Design the inboard side plate of a rubber-track frame. Datum: the idler's centre, x toward the sprocket, y up.

- The idler's 40 mm axle has flats 30 mm apart. It slides along x to tension the belt, backs off 50 mm to fit it, and enters from the front.
- Rollers are held by M16 screws at x = 315, 665, 1,015, 1,365 and 1,715, y = -132, and one at (1,034, 132).
- The final drive is centred at (2,066, 0): 200 mm spigot, 260 mm flange, eight M12 on a 232 mm circle.
- Chassis legs are welded on at x = 420 and 1,620, covering 150 mm along x and y = -88 to 52.
- A roof plate joins this plate to its partner, top face at y = 67.

The belt's inside runs 207 mm from both wheel centres; stay within it. Peak drive torque is 3.6 kNm; a welded cowl takes the overhang's bending. 200 a year.

All these interfaces lie in one plane, so the part is a single laser-cut profile in 10 mm S355, with no machining. At peak torque each final-drive bolt passes 3,600 / (8 x 0.116) = 3.9 kN into the plate, which 10 mm takes easily in bearing.

The idler slot is 30.6 mm high and open at the front, so the idler set slides in complete. It ends at x = 70, which lets the axle back off by 50 mm.

The plate runs from y = -168 to 77, 10 mm above the roof for a weld. A hump carries the top roller's hole. Behind x = 1,680 the upper edge climbs at 14° to surround the drive's flange.

The end stands 165 mm past the sprocket's centre. A sharp lower corner there would reach 235 mm and cut into the belt, so both end corners have a 150 mm radius.

The part in build123d (millimetres):

```python
"""Inner track plate."""

import math
from functools import cache
from build123d import *

def polar(radius, angle):
    return radius * math.cos(math.radians(angle)), radius * math.sin(math.radians(angle))


def circle_of(count, diameter, start=None):
    """A bolt circle; it straddles the x axis unless a start angle is given."""
    return [polar(diameter / 2, (180 / count if start is None else start) + 360 * k / count) for k in range(count)]


CLEAR = {3: 3.4, 4: 4.5, 5: 5.5, 6: 6.6, 8: 9, 10: 11, 12: 13.5, 16: 17.5, 20: 22, 24: 26}  # ISO 273 medium
TRACK_PITCH = 72.5
TRACK_LINKS = 76
SPROCKET_TEETH = 19
BELT_IN = 207
BELT_OUT = 233
LUG_H = 25
AXLE_Z = BELT_OUT + LUG_H
WHEELBASE = (TRACK_LINKS - SPROCKET_TEETH) * TRACK_PITCH / 2
FRAME_T = 10
FRAME_Z = (90, 335)
ROLLER_D = 150
ROLLERS = [(315 + 350 * k, AXLE_Z - BELT_IN + ROLLER_D / 2) for k in range(5)] + [(1034, AXLE_Z + BELT_IN - ROLLER_D / 2)]
ROOF_X = (-90, 1812)
BULKHEAD_X = 640
TONGUE_ROOT, TONGUE_REACH, TONGUE_R, TONGUE_SLOPE = 1680, 165, 150, 14
IDLER_FLATS = 30
DRIVE_SPIGOT = 200
DRIVE_BOLTS = circle_of(8, 232)
HERE, CUT = Location(), Mode.SUBTRACT


def outline(*corners):
    """A face through corners (x, y) or (x, y, radius)."""
    runs = []
    for before, corner, after in zip((corners[-1], *corners), corners, (*corners[1:], corners[0])):
        point, radius = Vector(corner[:2]), corner[2] if len(corner) > 2 else 0
        back, on = (Vector(before[:2]) - point).normalized(), (Vector(after[:2]) - point).normalized()
        half = math.radians(back.get_angle(on)) / 2
        runs.append([point + back * (radius / math.tan(half)), point + (back + on).normalized() * (radius / math.sin(half) - radius), point + on * (radius / math.tan(half))] if radius else [point])
    edges = []
    for run, following in zip(runs, (*runs[1:], runs[0])):
        edges += [Edge.make_three_point_arc(*run)] if len(run) > 1 else []
        edges += [Edge.make_line(run[-1], following[0])] if (run[-1] - following[0]).length > 1e-6 else []
    return Face(Wire(edges))


def rectangle(width, height, radius=0, at=(0, 0)):
    return outline(*[(at[0] + a * width / 2, at[1] + b * height / 2, radius) for a, b in ((-1, -1), (1, -1), (1, 1), (-1, 1))])


def axis_of(at):
    return Plane(at).z_dir


def pad(face, start, end, at=HERE, mode=Mode.ADD):
    """Extrudes a sketch from start to end along the z axis of at."""
    extrude(at * Pos(0, 0, start) * face, end - start, dir=axis_of(at), mode=mode)


def holes(points, diameter, depth, at=HERE):
    """Holes that go down from the face at."""
    with Locations(*[at * Pos(*p) for p in points]):
        Cylinder(diameter / 2, depth, align=(Align.CENTER, Align.CENTER, Align.MAX), mode=CUT)


def tongue_top(x, inset=0):
    slope = math.radians(TONGUE_SLOPE)
    return FRAME_Z[1] + (x - TONGUE_ROOT) * math.tan(slope) - inset / math.cos(slope)


@cache
def make_track_plate(inner):
    """A side of the track frame; the inner one reaches on to carry the final drive.

    x = 0 is the idler's centre, but y = 0 is the ground, AXLE_Z = 258 mm below that centre."""
    (low, high), (hump, crest), slot = FRAME_Z, ROLLERS[-1], IDLER_FLATS / 2 + 0.3
    end = WHEELBASE + TONGUE_REACH if inner else ROOF_X[1] + 5
    tail = [(end, low, TONGUE_R), (end, tongue_top(end), TONGUE_R), (TONGUE_ROOT, high, 100)] if inner else [(end, low, 10), (end, high, 10)]
    with BuildPart() as part:
        pad(outline((-100, AXLE_Z - slot), (-100, 190, 20), (130, low, 60), *tail, (hump + 130, high, 40), (hump + 40, crest + 35, 30), (hump - 40, crest + 35, 30), (hump - 130, high, 40),
                    (-100, high, 20), (-100, AXLE_Z + slot), (70, AXLE_Z + slot, 5), (70, AXLE_Z - slot, 5)), -FRAME_T / 2, FRAME_T / 2)
        face = Pos(0, 0, FRAME_T / 2)
        holes(ROLLERS, CLEAR[16], FRAME_T, face)
        if inner:
            holes([(WHEELBASE, AXLE_Z)], DRIVE_SPIGOT + 0.6, FRAME_T, face)
            holes(DRIVE_BOLTS, CLEAR[12], FRAME_T, face * Pos(WHEELBASE, AXLE_Z))
        else:
            pad(rectangle(110, 70, 20, (BULKHEAD_X - 90, AXLE_Z)), -FRAME_T, FRAME_T, mode=CUT)  # reaches the adjuster's grease valve
    return part.part


result = make_track_plate(True)
```
